Handling noise reaches a microphone capsule through whatever holds it, so each capsule needs a soft holder. There are three per microphone, 900,000 a year.

The capsule is a 14 mm cylinder, 6.3 mm long and 2 g. It is a cardioid, so sound enters its front face and also holes in its back, and both must stay uncovered. Its back has two solder pads within a 5 mm circle, where the leads are attached. It is pressed in from the front and must stop at a definite depth.

The holder goes into an upright plastic plate with a 16 mm round opening. The plate tapers for its mould, from 1.9 mm thick at the bottom of the opening to 1.7 mm at the middle and 1.6 mm at the top. The opening has a 15.6 mm wide mouth at the top, and the holder is pushed down through it by hand. The plate is centred on the capsule's length. Around the opening, keep within 20 mm diameter. Dry indoor use, for the life of the product.

Silicone stays soft for years and stretches enough to strip off a mould with an undercut, so the holder is a single pressed ring with a groove.

The bore is 13.5 mm, 0.5 mm under the capsule, and grips it without glue. At the back a 1 mm lip closes in to 11.5 mm. The capsule stops against it, and the solder pads stay open. So do the sound holes if they all lie within that circle, which must be checked on the capsule before the mould is made. The front has no lip, and the capsule's face ends flush with the rubber.

Outside, the groove is 16.3 mm across for the 16 mm opening and 1.7 mm wide, as thick as the plate is at the middle of the opening. Below the middle it pinches the plate by up to 0.2 mm, and above it is up to 0.1 mm loose. The pinch below and the tight fit across the opening keep the seat from buzzing. Its flanges reach 18.2 mm, about 1 mm over the plate's edge all round, and the rear one tapers back down to the groove's diameter. The 1.4 mm rubber wall is squeezed into the 1 mm between capsule and plate, and no hard part touches both.

The model, in FreeCAD:

```python
"""Seat. z runs along the capsule toward its front, from the middle of the plate's thickness."""

import FreeCAD as App
import Part
from FreeCAD import Vector

WALL = 2
CAPSULE_D = 14
CAPSULE_H = 6.3
SEAT_D = 16
SEAT_LIP = 1.5

# Grips a capsule and sits in the plate's opening by its groove. WALL is the plate's thickness at its foot
bore, groove, lip, half, end = CAPSULE_D / 2 - 0.25, SEAT_D / 2 + 0.15, SEAT_D / 2 + 1.1, WALL / 2 - 0.15, CAPSULE_H / 2
points = [(bore - 1, -end - 1), (groove, -end - 1), (lip, -half - SEAT_LIP), (lip, -half), (groove, -half), (groove, half),
          (lip, half), (lip, end), (bore, end), (bore, -end), (bore - 1, -end)]
profile = Part.Face(Part.makePolygon([Vector(x, 0, z) for x, z in points + points[:1]]))
seat = profile.revolve(Vector(0, 0, 0), Vector(0, 0, 1), 360)

result = seat
Part.show(result)
```
